This part closes the front of a 42 mm gear motor, carries its output bearings and bolts to the host. Datum: the face that meets the ring gear, with z forward.

- Host: plate face at z = 10.5, 25 H7 centring bore, four M4 screws at radius 17.5, at 45°, 135°, 225° and 315°.
- Two 608 bearings (8 × 22 × 7; outer ring's inside 19.2): the rear one's back face at z = −2.5, the front one's front face at z = 12.5.
- Ring gear: a 30 mm recess, 2.8 deep, centres the two parts. Two radial slots, 3.2 wide and 4.5 deep, at radius 18, 22.5° and 202.5°, pass on its torque.
- Four M3 × 45 socket screws at radius 17.5, at 0°, 90°, 180° and 270°, reach threads at z = −36.5 to −42. Their heads stay below the host's plate.
- Loads: 15 N m from the ring; 200 N across the shaft at z = 20.5; 100 N along it, inward.
- Parts turn behind z = −3.1.
- 50,000 a year, indoors.

The side load sets the bearing seats. With the bearings' middles at z = 1 and 9, the front one carries 200 × 19.5 / 8 = 488 N, so both seats must be stiff and in line. I turn the flange from aluminium 6061-T6 and bore both seats, 21.99 mm, in one chucking with the spigot.

A 1 mm land with a 19.5 mm bore is left between the seats. It stops both outer rings and takes the inward 100 N.

The 24.98 mm boss stands 2 mm into the host's bore and leaves a 1.5 mm wall round the front bearing. An R0.5 blend relieves its foot, so the host's bore needs a broken edge.

The screw heads sink 6.5 mm, which leaves 4 mm under them and 4.5 mm of thread engaged behind. The M4 threads use the full 10.5 mm.

For the ring's torque there are two 2.99 mm holes, 4.5 deep, for pressed 3 mm dowels. Each carries 15 / (2 × 0.018) = 417 N.

CAD program (build123d, mm):

```python
"""Front flange. Stands on the face that meets the ring gear."""

import math
from build123d import *

BODY_D = 42
EDGE = 0.3  # edge break and lead-in
PILOT_PLAY = 0.04  # comes off a spigot
PRESS = 0.01  # interference of a small press fit
FLANGE_L = 10.5
BOSS_D, BOSS_H, BOSS_BLEND = 24.98, 2, 0.5  # 25 h8 (ISO 286): centres the unit in a 25 H7 bore of its host
BOLT_CIRCLE_R, BOLTS = 17.5, 4
MOUNT_THREAD, MOUNT_MOUTH, MOUNT_ANGLE = 4, 4.6, 45  # 4 x M4 on a 35 circle
TIE_HOLE = 3.4
TIE_SINK_D = 5.7
TIE_SINK = 6.5
SPIGOT_D = 30
FLANGE_SPIGOT = 2.5
KEY_D = 3
KEY_R = 18
KEY_DEPTH = 4.5
KEY_ANGLES = (22.5, 202.5)
KEY_SEAT = KEY_D - PRESS
LAND_D = 19.5  # between the two output bearings
OUTPUT_BEARING = SHAFT_D, OUTPUT_BEARING_D, OUTPUT_BEARING_W, OUTPUT_INNER_D, OUTPUT_OUTER_BORE = 8, 22, 7, 12.1, 19.2  # 608-2RS
SEAT_FIT = 0.01
OUTPUT_SEAT_D = OUTPUT_BEARING_D - SEAT_FIT
BASE = (Align.CENTER, Align.CENTER, Align.MIN)


def polar(radius, angle):
    return radius * math.cos(math.radians(angle)), radius * math.sin(math.radians(angle))


def barrel(d, z0, z1, mode=Mode.ADD):
    """A round feature from z0 to z1, at each location in force."""
    with Locations((0, 0, min(z0, z1))):
        Cylinder(d / 2, abs(z1 - z0), align=BASE, mode=mode)


def rims(builder, d, *heights):
    """The round edges of diameter d at these heights."""
    return [e for e in builder.edges().filter_by(GeomType.CIRCLE) if abs(2 * e.radius - d) < 1e-3 and any(abs(e.arc_center.Z - z) < 1e-3 for z in heights)]


top = FLANGE_L + BOSS_H
with BuildPart() as flange:
    barrel(BODY_D, 0, FLANGE_L)
    barrel(BOSS_D, FLANGE_L, top)
    barrel(SPIGOT_D - PILOT_PLAY, -FLANGE_SPIGOT, 0)
    barrel(LAND_D, -FLANGE_SPIGOT, top, Mode.SUBTRACT)
    barrel(OUTPUT_SEAT_D, top - OUTPUT_BEARING_W, top, Mode.SUBTRACT)
    barrel(OUTPUT_SEAT_D, -FLANGE_SPIGOT, OUTPUT_BEARING_W - FLANGE_SPIGOT, Mode.SUBTRACT)
    chamfer(rims(flange, BODY_D, 0, FLANGE_L) + rims(flange, BOSS_D, top) + rims(flange, SPIGOT_D - PILOT_PLAY, -FLANGE_SPIGOT) + rims(flange, OUTPUT_SEAT_D, top, -FLANGE_SPIGOT), EDGE)
    fillet(rims(flange, BOSS_D, FLANGE_L), BOSS_BLEND)
    with Locations((0, 0, FLANGE_L)):
        with PolarLocations(BOLT_CIRCLE_R, BOLTS):
            CounterBoreHole(TIE_HOLE / 2, TIE_SINK_D / 2, TIE_SINK)
        with PolarLocations(BOLT_CIRCLE_R, BOLTS, MOUNT_ANGLE):
            CounterSinkHole(MOUNT_THREAD / 2, MOUNT_MOUTH / 2, counter_sink_angle=90)
    with Locations([polar(KEY_R, a) for a in KEY_ANGLES]):
        barrel(KEY_SEAT, 0, KEY_DEPTH, Mode.SUBTRACT)
    chamfer(rims(flange, KEY_SEAT, 0), EDGE)

result = flange.part
```
